At the tip of a telescopic boom, a pair of these side plates carries the tilting head and the cylinder that tilts it.

Datum: the tilt pin's axis; x forward along the boom, z across it. The boom tube, 100 wide and 120 high, ends at x = -146, between z = -81 and +39. The plates' outer faces lie flush with its sides, and the cylinder's foot, 74 wide, must fit between them.

- Tilt pin boss: 50 mm diameter, at 0, 0.
- Rocker boss: 55 mm diameter, at -110, +12.
- Cylinder foot pin: 25 mm, at -878, +161. A flag that stops it turning bolts on with M8, 40 mm from the pin.

Behind the tube's end the plates pass over another tube and an energy chain. A cross sheet closes that space at z = +100 from x = -838 to -688, and a floor between the plates continues it to the tube.

The cylinder pulls 38 kN, 49 at relief, up to 5 degrees above the x direction, shared by the pair. 120 a year; indoors, dust and splashes.

The plate is a long arm over the boom with a broad root at its end. One profile, laser cut from 12 mm S355, replaces a built-up bracket and holds all three pivots in one piece. Two plates leave 76 mm for the 74 mm cylinder foot.

The arm's lower edge stays at +100, clear of the sliding space. Its shallowest place is the hollow next to the cylinder's foot, 43 mm deep. Taken alone, each plate carries 19 kN there, up to 47 mm off its centreline: 240 MPa of bending plus 37 of compression, about 280. At relief pressure it is about 355, the yield itself. The cross sheet welded beneath brings that down, but this is a spot to strain-gauge.

The worst place is the arm's front end, at x = -198, where the pull passes 95 mm above the plates' centreline. Alone they would yield there. With the floor between them, 12 mm thick from z = +91 to +103, the pair has 709,000 mm4, and the pull acts 107 mm above the common centroid: 216 MPa of bending at the top edge plus 18 of compression, about 235. At relief pressure it is about 300. This is why the top edge climbs from z = +143 at the hollow to +152 at x = -143: 5 mm lower there, the arm would see about 275 MPa, and 355 at relief, with no margin against yield. The sleeve through the cylinder's eye, fully drawn in, still passes 5 mm above the edge. Strain-gauge this place too.

The foot hole bears 24.4 kN / (25 x 12) = 81 MPa. The two boss holes are 0.3 mm over size for welding. The foot pin's hole is reamed through both plates afterwards, so that the pin goes in square.

The part in build123d (millimetres):

```python
"""Cradle plate, lying flat: X is the brief's x, Y is its z, and Z = 0 is the middle of the thickness."""

import math
from build123d import *

PIN_D = 25
FLAG_L = 40
FLAG_TURN = {"lift foot": 180, "lift eye": 9, "tilt foot": -50}
WELD_GAP = 0.3  # on the diameter of a hole that takes a welded boss
INNER_H = 120
INNER_MID = 324
INNER_NOSE = 2182
INNER_LOW, INNER_TOP = INNER_MID - INNER_H / 2, INNER_MID + INNER_H / 2
TILT_PIN = (2328, 345)
ROCKER_PIN = (2218, 357)
TILT_FOOT = (1450, 506)
CRADLE_T, CRADLE_LOW = 12, 445
ROCKER_BOSS_D = 55
TIP_BOSS_D = 50


def polar(r, angle, about=(0, 0)):
    return about[0] + r * math.cos(math.radians(angle)), about[1] + r * math.sin(math.radians(angle))


def bearing_of(a, b):
    return math.degrees(math.atan2(b[1] - a[1], b[0] - a[0]))


def belt(*wheels, datum=(0, 0)):
    """The outline of a belt laid anticlockwise round circles (x, y, r): r left off is a corner, a negative r is hollow."""
    wheels = [(w[0] - datum[0], w[1] - datum[1], w[2] if len(w) > 2 else 0) for w in wheels]
    normals = [bearing_of(a, b) - math.degrees(math.acos((a[2] - b[2]) / math.dist(a[:2], b[:2]))) for a, b in zip(wheels, wheels[1:] + wheels[:1])]
    with BuildSketch() as sketch:
        with BuildLine():
            for k, (wheel, after) in enumerate(zip(wheels, wheels[1:] + wheels[:1])):
                r, came, goes = wheel[2], normals[k - 1], normals[k]
                if r:
                    wrap = (goes - came) % 360 if r > 0 else -((came - goes) % 360)
                    ThreePointArc(*(polar(r, came + wrap * f, wheel) for f in (0, 0.5, 1)))
                Line(polar(r, goes, wheel), polar(after[2], goes, after))
        make_face()
    return sketch.sketch


def holes(d, *points, datum=(0, 0)):
    """Holes right through, along Z."""
    with Locations(*[(p[0] - datum[0], p[1] - datum[1]) for p in points]):
        Hole(d / 2)


def slab_of(shape, t, mode=Mode.ADD):
    """Extrudes a sketch t thick, half to each side."""
    extrude(shape, t / 2, both=True, mode=mode)


with BuildPart() as p:
    slab_of(belt((INNER_NOSE, INNER_TOP), (INNER_NOSE, INNER_LOW), (2240, INNER_LOW + 20, 20), (*TILT_PIN, 38), (2262, 392, 55), (2185, 457, 40), (1530, 530, -42), (*TILT_FOOT, 26),
                 (1490, CRADLE_LOW), (2130, CRADLE_LOW - 38, -38), (2168, INNER_TOP), datum=TILT_PIN), CRADLE_T)  # the arm's top edge climbs toward its front end, where the pull bends it most
    holes(TIP_BOSS_D + WELD_GAP, (0, 0))
    holes(ROCKER_BOSS_D + WELD_GAP, ROCKER_PIN, datum=TILT_PIN)
    holes(PIN_D, TILT_FOOT, datum=TILT_PIN)
    holes(8, polar(FLAG_L, FLAG_TURN["tilt foot"], TILT_FOOT), datum=TILT_PIN)

result = p.part
```
